Fitters reach the wrist motor's plugs and cables through a long opening in the side of a robot's forearm. This part closes it.

Datum: midway between the two rear threads, on the flat housing face, x toward the wrist.
- M5 threads at (0, ±30), at ±59 for x 93.5, 183.5, 273.5, 363.5 and 453.5, and at (488.5, ±29).
- The opening runs from x 6.5 to 487.5 and reaches up to 53 mm each side.
- The flat face begins at x -9, about 60 mm to each side, widens to 66 mm each side by x 93.5 and ends at x 495. Its two corners at the wrist are cut off, from (465, ±66) to (495, ±35).
- A rubber gasket, 0.5 mm thick when free, lies between.
- The housing is aluminium. The cables stay below the face.
- The cover rides at the far end of the arm, where every 100 g costs payload.
- IP54, wiped down; hands touch the edge.
- 1,000 a year.

Nothing bears on this cover except its gasket, so a flat sheet will do. In 3 mm 5052 aluminium it weighs about 0.5 kg, where steel of the same thickness would weigh about 1.5 kg. It also matches the housing and does not rust where the paint is scratched.

The outline is laser-cut to follow the housing face, 501 mm long and up to 130 mm wide, staying just inside the face's edge except at the two cut-off corners, where it stands over by up to 0.4 mm, less than such castings vary. Fourteen 5.5 mm holes take the M5 screws. The widest gap between neighbours is 98 mm, at the rear corners, and the 3 mm sheet has to keep the gasket pressed across it.

The outer edge gets a 0.3 mm chamfer on the outside, where hands and wiping cloths meet it, and the sheet is painted.

The part in FreeCAD (millimetres):

```python
"""Service cover. The brief's datum lies at (426.5, 110, 0) here: x runs toward the wrist, y out of the housing and z across it."""

import math
import FreeCAD as App
import Part
from FreeCAD import Vector

Y = Vector(0, 1, 0)


def both_sides(places):
    return [(a, side * b) for a, b in places for side in (1, -1)]


EDGE_BREAK = 0.3  # on cut edges that a hand meets; round milled faces and open holes it is cut but undrawn
CLEAR = {3: 3.4, 4: 4.5, 5: 5.5, 6: 6.6, 8: 9, 10: 11, 12: 13.5, 16: 18}
RIM_Y = 110
GASKET = 0.4
THICKNESS = 3
SERVICE_OUTLINE = [(420, -60, 8), (520, -65), (893, -65, 16), (921, -36, 16), (921, 36, 16), (893, 65, 16), (520, 65), (420, 60, 8)]
SERVICE_SCREWS = both_sides([(426.5, 30), (520, 59), (610, 59), (700, 59), (790, 59), (880, 59), (915, 29)])


def outline(corners):
    """A polygon in which a fourth number rounds that corner."""
    points = [Vector(*c[:3]) for c in corners]
    arcs, ends = [], []
    for i, corner in enumerate(points):
        radius = corners[i][3:]
        if not radius:
            arcs.append(None)
            ends.append((corner, corner))
            continue
        before = (points[i - 1] - corner).normalize()
        after = (points[(i + 1) % len(points)] - corner).normalize()
        half = before.getAngle(after) / 2
        reach = radius[0] / math.tan(half)
        start, end = corner + before * reach, corner + after * reach
        middle = corner + (before + after).normalize() * (radius[0] / math.sin(half) - radius[0])
        arcs.append(Part.Arc(start, middle, end).toShape())
        ends.append((start, end))
    edges = []
    for i, arc in enumerate(arcs):
        if arc:
            edges.append(arc)
        edges.append(Part.LineSegment(ends[i][1], ends[(i + 1) % len(ends)][0]).toShape())
    return Part.Face(Part.Wire(edges))


def at_y(y, corners):
    return [(c[0], y, *c[1:]) for c in corners]


SERVICE_INSIDE = RIM_Y + GASKET
SERVICE_OUTSIDE = SERVICE_INSIDE + THICKNESS

cover = outline(at_y(SERVICE_INSIDE, SERVICE_OUTLINE)).extrude(Y * THICKNESS)
rim = [e for e in cover.Edges if abs(e.CenterOfMass.y - SERVICE_OUTSIDE) < 0.01]
cover = cover.makeChamfer(EDGE_BREAK, rim)

holes = [Part.makeCylinder(CLEAR[5] / 2, THICKNESS + 2, Vector(*place), Y) for place in at_y(SERVICE_INSIDE - 1, SERVICE_SCREWS)]
cover = cover.cut(holes)

result = cover
Part.show(result)
```
